An air slide table with 100 mm of stroke runs on two rows of crossed rollers. This part is the fixed inner track between them. Lengths count from the body's front face, heights from the part's seat.

- Seat: flat, 15.1 mm wide, 2 mm deep. M4 screws come up through it at 6, 34, 72, 110 and 142 mm.
- Rollers: 3 mm diameter, axes crossed at 90°, centres 8.1 mm either side of the middle and 5.5 mm high. The rows sweep from 3.3 mm ahead of the face to 145 mm behind it.
- M4 machine bolts pass down at 15, 53, 91 and 129 mm. Their heads, 7 mm wide and 4 mm high, must not touch the table's underside, 9.1 mm up.
- A 2 mm stop plate closes each end, on two M2 screws 7 mm apart at roller height.
- A tool may stand 10 mm ahead of the face.
- Load: 40 N on the worst roller, plus 18 N preload.
- 5,000 a year, greased, indoors.

The rollers make line contact, so the track must be hard and accurate. I take O1 tool steel, mill it soft from flat bar, harden it, then grind base, flanks and both vees.

The rows sweep 148.3 mm. A length of 156 mm, starting 6.5 mm ahead of the body, covers that with a few millimetres at each end. With its stop plate the nose reaches 8.5 mm, which is 1.5 mm short of the tool.

The section is 15 x 8.5 mm. Each 90° vee has a run-out 0.8 mm wide at its root for the grinding wheel, and coned ends that let the rollers in.

The machine bolts' heads sink into counterbores 8.5 mm wide and 4.5 mm deep. That leaves 4 mm under each head and 1.55 mm beside each run-out, so the counterbores cannot grow much. Their bottom corners have a 0.5 mm radius. The five M4 holding threads go right through, clear of the counterbores.

The model, in CadQuery:

```python
"""Rail. Origin: the middle of its front end."""

import math
import cadquery as cq

PITCH = {2: 0.4, 3: 0.5, 4: 0.7, 5: 0.8, 8: 1}  # ISO metric coarse, except M8 x 1, which is fine
CLEARANCE = {2: 2.2, 3: 3.4, 4: 4.5}
DRILL_POINT = 140
MOUTH = 0.2  # chamfer at a tapped hole
BREAK = 0.3  # edge break and lead-in
RAIL_SEAT_Z = 18
MOUNT_FIRST, MOUNT_PITCH = 15, 38
MOUNT_X = [MOUNT_FIRST + MOUNT_PITCH * k for k in range(5)]
RAIL_SCREW_X = [6, *(x + MOUNT_PITCH / 2 for x in MOUNT_X[:3]), 142]
ROLLER_D = 3
RACE_Z = 23.5
RACE_GAP = 1.2  # between this rail and the moving track outside each row
ROOT_W, ROOT_DEEP = 0.8, 1.7  # run-out for the grinding wheel
RACE_MOUTH_D = ROLLER_D + 1  # lead-in at the raceways' ends
RAIL_L, RAIL_W, RAIL_H, RAIL_X = 156, 15, 8.5, -6.5  # with its stop plate on, the nose stays 1.5 short of the tool
RACE_Y = (RAIL_W + RACE_GAP) / 2
BOLT_HEAD_D, BOLT_HEAD_DEEP, BOLT_HEAD_R = 8.5, 4.5, 0.5  # room in the rail for the mounting bolts
RAIL_BOLT_X = [x for x in MOUNT_X if x < RAIL_X + RAIL_L]
RAIL_HOLE = (4, RAIL_H, RAIL_H)  # thread, its depth, depth of the tap drill's full diameter
RAIL_STOPPER_Y = (-3.5, 3.5)
STOPPER_HOLE = (2, 4.7, 5.5)
RAIL_Z = RAIL_SEAT_Z + RAIL_H / 2


def point_length(d):
    return d / 2 / math.tan(math.radians(DRILL_POINT / 2))


def tapped(d, deep, drilled):
    """What drill, countersink and tap take out below z = 0."""
    core = d - PITCH[d]
    steps = [(0, 0), (d + 2 * MOUTH, 0), (d, -MOUTH), (d, -deep)]
    if drilled > deep:
        steps += [(core, -deep), (core, -drilled), (0, -drilled - point_length(core))]
    else:
        steps += [(0, -deep)]
    profile = cq.Workplane("XZ").polyline([(across / 2, z) for across, z in steps]).close()
    return profile.revolve(360, (0, 0, 0), (0, 1, 0)).val()


def countersink(d):
    """A countersink that is d across at z = 0."""
    return cq.Solid.makeCone(0, d / 2, d / 2, pnt=cq.Vector(0, 0, -d / 2))


def on_face(room, plane, points):
    """The room for a hole, at each point of the plane."""
    return cq.Workplane(plane).pushPoints(points).eachpoint(lambda loc: room.moved(loc), True)


# raceways: a 90 degree vee about the rollers' line, with its run-out
race_z = RACE_Z - RAIL_Z
vees = (
    cq.Workplane("YZ")
    .pushPoints([(-RACE_Y, race_z), (RACE_Y, race_z)])
    .polygon(4, ROLLER_D * math.sqrt(2))
    .extrude(RAIL_L)
)
roots = (
    cq.Workplane("YZ")
    .pushPoints([(-RAIL_W / 2, race_z), (RAIL_W / 2, race_z)])
    .rect(2 * ROOT_DEEP, ROOT_W)
    .extrude(RAIL_L)
)

rail = (
    cq.Workplane("XY")
    .box(RAIL_L, RAIL_W, RAIL_H, centered=(False, True, True))
    .edges("|X")
    .chamfer(BREAK)
    .cut(vees)
    .cut(roots)
    .faces(">Z")
    .workplane(origin=(0, 0, 0))
    .pushPoints([(x - RAIL_X, 0) for x in RAIL_BOLT_X])
    .cboreHole(CLEARANCE[4], BOLT_HEAD_D, BOLT_HEAD_DEEP)
)
rail = rail.edges(cq.selectors.RadiusNthSelector(-1)).edges("<Z").fillet(BOLT_HEAD_R)

top = cq.Plane((0, 0, RAIL_H / 2), (1, 0, 0), (0, 0, 1))
rail = rail.cut(on_face(tapped(*RAIL_HOLE), top, [(x - RAIL_X, 0) for x in RAIL_SCREW_X]))
for x, way in ((0, -1), (RAIL_L, 1)):
    end = cq.Plane((x, 0, race_z), (0, 1, 0), (way, 0, 0))
    rail = rail.cut(on_face(tapped(*STOPPER_HOLE), end, [(y, 0) for y in RAIL_STOPPER_Y]))
    rail = rail.cut(on_face(countersink(RACE_MOUTH_D), end, [(y, 0) for y in (-RACE_Y, RACE_Y)]))

result = rail
```
